A toy quadcopter's nose camera tilts by hand from level to at least 40° down and must hold there. Its housing is split along its middle plane; design the right half, 50,000 a year.

From the tilt axis and the middle plane, in mm:

- Bearing cheek, split at axis height so that the housing can be laid in: 7.05 to 8.8 out there, bore 3.2, with a 5.4 recess to 7.5 out for a 3 x 1 O-ring.
- Camera module: 8 x 8, 4 thick, 4.5 to 8.5 forward, centre 5.7 below; barrel 5 across.
- Lens ring: 9 across, 10.4 to 12.4 forward, on the lens's axis.
- The ribbon and two thin leads leave backward at axis height.
- The frame's nose wall ends at axis height, 10.5 to 11.5 forward. Behind it the ceiling rises from 2.3 above the axis at 8 forward to 4.6 at 3 forward.
- Pocket's back wall: 5.26 behind at its top, 3.5 below the axis, and 5.44 behind at its foot, 6.5 below. Over it, below and in front is open.

Loads are a finger's push and landing knocks.

The half is an ABS shell with a 1.1 mm wall, injection moulded and drawn sideways. ABS cements well, so the two halves need no screws round the small module.

A 3 mm stub stands on its side and turns in the cheek. The side face lies 6.7 mm out, 0.35 mm from the cheek, and leaves the O-ring 0.8 mm for its 1 mm cord. That squeeze is the friction that holds the tilt.

The outline makes its own stops. In front the top is flat at axis height, so it meets the nose wall when level. The lower back corner is cut off at 49°; after 45° of tilt that face stands almost upright against the pocket's back wall.

Inside, a cradle of 0.7 mm ribs holds the module's edge. Two upright ones, 4.2 mm apart, reach in to 3 mm from the middle plane and hold it forward and back. Two cross ribs between them end 4.1 mm from that plane and hold it sideways. The front has half of a 9.1 mm opening for the lens ring, and the back a notch for ribbon and leads.

So the module has 0.2 mm of play between the upright ribs, and as much between the two halves; the left half's designer is asked for the same ribs. With no play, a module that is 0.1 mm over size would jam or hold the cemented joint open. The cross ribs measure 5 mm over their outer edges, so the play lets the module roll on the lens's axis, and the picture lean, by some 2.2°. A single one at mid-height would allow over 7°.

A solid cradle would make the 1.1 mm wall up to 3.7 mm thick, so the side face would sink and the part cool slowly. The ribs are under two thirds as thick as the wall.

The part in FreeCAD (millimetres):

```python
"""Camera shell right. x runs backward, y up and z to the left. The tilt axis lies along z at x = -82, y = 43.5, and the middle plane is z = 0."""

import math
import FreeCAD as App
import Part
from FreeCAD import Vector

SMALL_WALL = 1.1
DRAFT, SHUT_OFF = 1.5, 3  # the lean of walls, and of openings where the halves of a mould shut on each other
PLAY = 0.2
SEAM = 43.5
CAMERA_X = -82
CAMERA_FRONT = -94
CAMERA_LOW = 32
CAMERA_WIDTH = 13.4
LENS_Z = 37.8
LENS_RING = 9
STUB_D = 3
CHEEK = 2


def tan(degrees):
    return math.tan(math.radians(degrees))


def polygon(points, z, inset):
    """A closed wire at height z through counter-clockwise points, with its sides moved inward by the inset."""
    points = [Vector(x, y, z) for x, y in points]
    corners = []
    for i, point in enumerate(points):
        before, after = points[i - 1], points[(i + 1) % len(points)]
        n0 = Vector(0, 0, 1).cross(point - before).normalize()
        n1 = Vector(0, 0, 1).cross(after - point).normalize()
        corners.append(point + (n0 + n1) * (inset / (1 + n0.dot(n1))))
    return Part.makePolygon(corners + corners[:1])


def rectangle(x0, x1, y0, y1):
    (x0, x1), (y0, y1) = sorted((x0, x1)), sorted((y0, y1))
    return [(x0, y0), (x1, y0), (x1, y1), (x0, y1)]


def tiers(points, levels):
    """A ruled loft of the outline through levels of (height, inset)."""
    return Part.makeLoft([polygon(points, z, inset) for z, inset in levels], True, True)


def drafted(points, z0, z1, draft=1):
    """An extrusion from z0 that narrows toward z1."""
    return tiers(points, [(z0, 0), (z1, abs(z1 - z0) * tan(draft))])


def cup(points, face, edge, inset):
    """A drafted body from its rim at z = 0 to a chamfered face. With an inset it is the room inside, and runs past the rim."""
    start, knee = (-1 if inset else 0), face - (edge + inset * tan(22.5))
    lean = lambda z: 1.01 * inset + z * tan(DRAFT)
    end = face - inset
    return tiers(points, [(start, lean(start)), (knee, lean(knee)), (end, lean(knee) + end - knee)])


CAMERA_SIDE = [(CAMERA_FRONT, CAMERA_LOW), (-85.5, CAMERA_LOW), (-78.5, 40), (-78.5, 45.5), (-80, 47), (-85, 47), (-89.5, SEAM), (CAMERA_FRONT, SEAM)]
MODULE_X, MODULE_SIZE = CAMERA_FRONT + 5.5, 8


def camera_skin(inset=0):
    return cup(CAMERA_SIDE, CAMERA_WIDTH / 2, 0.7, inset)


def make_camera_shell_left():
    shell = camera_skin().cut(camera_skin(SMALL_WALL))
    parts = [Part.makeCylinder(STUB_D / 2, 0.5 + PLAY + CHEEK, Vector(CAMERA_X, SEAM, CAMERA_WIDTH / 2 - 0.5))]
    for side in (1, -1):  # cradle for the module: upright ribs before and behind it, and two across that keep it from rolling
        parts.append(drafted(rectangle(MODULE_X + side * 2.1, MODULE_X + side * 2.8, LENS_Z - 2.7, LENS_Z + 2.7), CAMERA_WIDTH / 2 - 0.5, MODULE_SIZE / 2 - 1, draft=0.5))
        parts.append(drafted(rectangle(MODULE_X - 2.4, MODULE_X + 2.4, LENS_Z + side * 1.8, LENS_Z + side * 2.5), CAMERA_WIDTH / 2 - 0.5, (MODULE_SIZE + PLAY) / 2, draft=0.5))
    shell = shell.multiFuse(parts)
    for opening in camera_openings():
        shell = shell.cut(opening)
    return shell


def camera_openings():
    return [
        Part.makeCylinder((LENS_RING + 0.1) / 2, 2.3, Vector(CAMERA_FRONT - 1, LENS_Z, 0), Vector(1, 0, 0)),
        drafted(rectangle(-80.5, -77.5, SEAM - 1.8, SEAM + 1.2), -1, 3.2, SHUT_OFF),
    ]


result = make_camera_shell_left().mirror(Vector(0, 0, 0), Vector(0, 0, 1))
Part.show(result)
```
